This skin closes the front and deck of a granulator's washed-down cabinet, 30 a year; places are millimetres back from the front, across from the near side and up from the lower edge. The deck's top lies 720 up and ends under the console's riser at 347 back, between side walls whose 1.9 mm folded edges leave 848 of the 880 width, with notches to fill out to full width from 330 back; a 200 mm pedestal is lowered through it at 176 back, 740 across, ringed by a sponge seal of 214 outside diameter, and a plate beneath carries the bowl. Through the front, a motor 385 high and 335 wide goes in level from 189 up, and the hatch's 6 kg cover is fixed by M5 threads every 176 across and 168 up round a 704 × 504 rectangle centred at 440 across, 390 up, hanging on the upper corners first.

Front and deck are one sheet with a single bend, so the edge the operator leans over has no weld. The sheet is 304, 1.9 mm like the side walls it butts against, laser cut and folded to a 3 mm inside radius. Two ears at the rear of the deck fill the side walls' notches.

The hatch is 680 × 480 mm. It spans 150 to 630 mm up, so the motor passes without tilting, and it reaches 40 mm beyond the pedestal's axis, which gives a hand access to the drive below it.

Round the pedestal, a 202 mm hole leaves 1 mm all round and still gives the sponge ring a 6 mm land.

A thread cut in 1.9 mm sheet would have little more than two turns. So twelve 6.4 mm holes take pressed-in M5 nuts, and two 5 mm holes at the upper corners take studs for the cover to hang on. The hatch's rim and the lower edge are broken 0.4 mm, since hands meet them.

The model, in FreeCAD:

```python
"""Deck skin. x runs back from the front and y across from the near side; z = 0 is the floor, 100 below the skin's lower edge."""

import math

import FreeCAD as App
import Part
from FreeCAD import Vector

SKIN = 1.9
EDGE_BREAK = 0.4  # ground on the cut edges of large sheets where a hand meets them
CLINCH = {4: (5.4, 7.9), 5: (6.4, 8.7)}  # self-clinching nuts: hole, body
WIDTH = 880
SKIRT_Z = 100
DECK_Z = 820
RISER_X = 345
BEND_R = 3
RETURN = 16
TONGUE = 15
HATCH_Z, HATCH_W, HATCH_H, HATCH_LAP = 490, 680, 480, 24  # service hatch in the front
HATCH_FIXINGS = [(i * (HATCH_W + HATCH_LAP) / 4, j * (HATCH_H + HATCH_LAP) / 6) for i in range(-2, 3) for j in (-3, -1, 1, 3) if abs(i) == 2 or abs(j) == 3]  # across, and down
HATCH_STUDS = [HATCH_FIXINGS[0], HATCH_FIXINGS[-4]]  # the cover hangs on the two in its upper corners while the screws go in
HATCH_SCREWS = [p for p in HATCH_FIXINGS if p not in HATCH_STUDS]
PLATE_TOP = DECK_Z - SKIN
BOWL_X = 176
BOWL_Y = 740
PEDESTAL_R = 100
REAR = Vector(1, 0, 0)


def folded():
    """The section of the folded sheet, at its low y end."""
    r = BEND_R + SKIN
    cx, cz = r, DECK_Z - r  # centre of the bend
    s = math.sqrt(0.5)

    def p(x, z):
        return Vector(x, RETURN, z)

    def line(a, b):
        return Part.LineSegment(a, b).toShape()

    def bend(radius):
        return Part.Arc(p(cx, cz + radius), p(cx - radius * s, cz + radius * s), p(cx - radius, cz)).toShape()

    end = RISER_X + SKIN
    edges = [
        line(p(end, DECK_Z), p(cx, DECK_Z)),
        bend(r),
        line(p(0, cz), p(0, SKIRT_Z)),
        line(p(0, SKIRT_Z), p(SKIN, SKIRT_Z)),
        line(p(SKIN, SKIRT_Z), p(SKIN, cz)),
        bend(BEND_R),
        line(p(cx, PLATE_TOP), p(end, PLATE_TOP)),
        line(p(end, PLATE_TOP), p(end, DECK_Z)),
    ]
    return Part.Face(Part.Wire(edges))


def folded_deck():
    """Front and deck in one sheet."""
    sheet = folded().extrude(Vector(0, WIDTH - 2 * RETURN, 0))
    tongue = Part.makeBox(TONGUE + SKIN, WIDTH, SKIN, Vector(RISER_X - TONGUE, 0, PLATE_TOP))
    sheet = sheet.fuse(tongue).removeSplitter()

    hatch = Part.makeBox(SKIN, HATCH_W, HATCH_H, Vector(0, (WIDTH - HATCH_W) / 2, HATCH_Z - HATCH_H / 2))
    hatch = hatch.makeFillet(20, [e for e in hatch.Edges if e.BoundBox.XLength > SKIN / 2])
    cutters = [hatch, Part.makeCylinder(PEDESTAL_R + 1, SKIN, Vector(BOWL_X, BOWL_Y, PLATE_TOP))]
    for d, places in ((CLINCH[5][0], HATCH_SCREWS), (5, HATCH_STUDS)):
        for y, z in places:
            cutters.append(Part.makeCylinder(d / 2, SKIN, Vector(0, WIDTH / 2 + y, HATCH_Z - z), REAR))
    return sheet.cut(cutters)


sheet = folded_deck()

rims = []
skirt = []
for e in sheet.Edges:
    c = e.CenterOfMass
    outside = abs(c.x) < 0.01
    inside = abs(c.x - SKIN) < 0.01
    in_hatch = abs(c.y - WIDTH / 2) < HATCH_W / 2 + 0.1 and abs(c.z - HATCH_Z) < HATCH_H / 2 + 0.1
    if (outside or inside) and in_hatch:
        rims.append(e)
    elif outside and abs(c.z - SKIRT_Z) < 0.01:
        skirt.append(e)

result = sheet.makeChamfer(EDGE_BREAK, rims + skirt)
Part.show(result)
```
